A sensor chip on a circuit board reads the angle of a mixer's steel shaft from a small magnet. I need the piece that joins the magnet to the shaft.

The shaft is vertical and 10 mm across. Its lower end, our datum, has a central bore 6.2 mm wide and 3 mm deep. The board's surface is 8.9 mm below. The magnet is a neodymium ring, 6 mm across and 3 mm thick, magnetised across its diameter. It must run centred, with its lower face 3 to 4 mm above the board, and the steel above must not draw off its field.

Keep within the shaft's diameter, because a retaining clip sits just above the end. Speed is at most 60 rpm, and there is no load beyond the magnet's weight. Dry and enclosed. 2,000 a year.

Aluminium is not magnetic, so a short aluminium plug between shaft and magnet keeps the steel at a distance. 6061-T6 turns cleanly, and the whole piece comes off the bar in one lathe job.

The body is 9 mm across and 5.5 mm long. Its lower face has a seat 6.2 mm wide and 3 mm deep that takes the whole magnet flush. That leaves 2.5 mm of aluminium above the magnet, and puts its face 8.9 − 5.5 = 3.4 mm over the board.

On top, a spigot of 6.1 x 2.7 mm enters the shaft's bore. It has 0.1 mm of play for glue and stops 0.3 mm short of the floor, so the body's shoulder sets the height. Glue is enough for both joints, since they carry next to nothing.

The part in OpenSCAD (millimetres):

```openscad
// Magnet holder. Keeps the steel shaft from shorting the magnet's field.

$fn = 96;

gap = 0.3;  // between the spigot's end and the floor of the shaft's bore
holder_d = 9;
holder_l = 5.5;
magnet = [6, 3];  // diameter, length
magnet_seat = [magnet[0] + 0.2, magnet[1]];
holder_spigot = [magnet_seat[0] - 0.1, magnet_seat[1] - gap];
eps = 0.01;

module holder() {
    difference() {
        union() {
            translate([0, 0, -holder_l])
                cylinder(d = holder_d, h = holder_l);
            translate([0, 0, -eps])
                cylinder(d = holder_spigot[0], h = holder_spigot[1] + eps);
        }
        translate([0, 0, -holder_l - eps])
            cylinder(d = magnet_seat[0], h = magnet_seat[1] + eps);
    }
}

holder();
```
